- Carries oil from a cylinder's port to the holding valve on its barrel. A break here can drop the load.
- Datum: the barrel's axis, level with the port.
- At the port, a cutting-ring union for 10 mm pipe points straight out. The pipe's end sits 63 mm from the axis.
- At the valve, an elbow takes the pipe parallel to the barrel, 114.5 mm from the axis. That end sits 116 mm along from the port.
- Each fitting needs 33 mm of straight pipe.
- 200 bar, up to 4.3 l/min.
- Outdoors; 120 a year.

A hose could burst between valve and cylinder, so this line is steel. The two ends are square to each other in one plane, and a single 90° bend joins them.

The short leg sets the bend radius. It measures 51.5 mm from the end to the corner, and the union needs 33 mm of that straight. A radius of 18 mm leaves 33.5 mm.

The pipe is 10 × 1.5 mm precision tube of S235. At 200 bar its inner wall sees about 58 MPa, a quarter of yield. Oil runs through the 7 mm bore at under 2 m/s. The pipe is bent, then zinc-plated.

The model, in CadQuery:

```python
"""Long pipe. x runs out through the port and z along the barrel's axis, from the cylinder's base pin; the brief's datum, level with the port, is at z = 57."""

import cadquery as cq

ELBOW_HEIGHT = 16
ELBOW_ARM = 34
BARREL_D = 85
PORTS_Z = (57, 319)
PORT_BOSS_H = 14
BOSS_SEAT_DEPTH = 1.5
HOLDING_VALVE_Z = 217
HOLDING_VALVE = (48, 30, 150)
HOLDING_PORTS = 44
VALVE_PAD_T = 8
PIPE_D, PIPE_WALL, PIPE_R, UNION_H, UNION_GRIP = 10, 1.5, 18, 20, 12  # every end is straight for 33 mm or more, as DIN 2353 asks
BOSS_FROM = BARREL_D / 2 - BOSS_SEAT_DEPTH
VALVE_FROM = BARREL_D / 2 + VALVE_PAD_T
VALVE_TO = VALVE_FROM + HOLDING_VALVE[0]
PIPE_FROM, PIPE_TOP = BOSS_FROM + PORT_BOSS_H + UNION_H - UNION_GRIP, VALVE_TO + ELBOW_HEIGHT
PORT_Z = PORTS_Z[0]
PIPE_END_Z = HOLDING_VALVE_Z - (HOLDING_PORTS / 2 + ELBOW_ARM - UNION_GRIP)

path = (
    cq.Workplane("XZ")
    .moveTo(PIPE_FROM, PORT_Z)
    .lineTo(PIPE_TOP - PIPE_R, PORT_Z)
    .tangentArcPoint((PIPE_TOP, PORT_Z + PIPE_R), relative=False)
    .lineTo(PIPE_TOP, PIPE_END_Z)
)

result = (
    cq.Workplane("YZ", origin=(PIPE_FROM, 0, PORT_Z))
    .circle(PIPE_D / 2)
    .circle(PIPE_D / 2 - PIPE_WALL)
    .sweep(path)
)
```
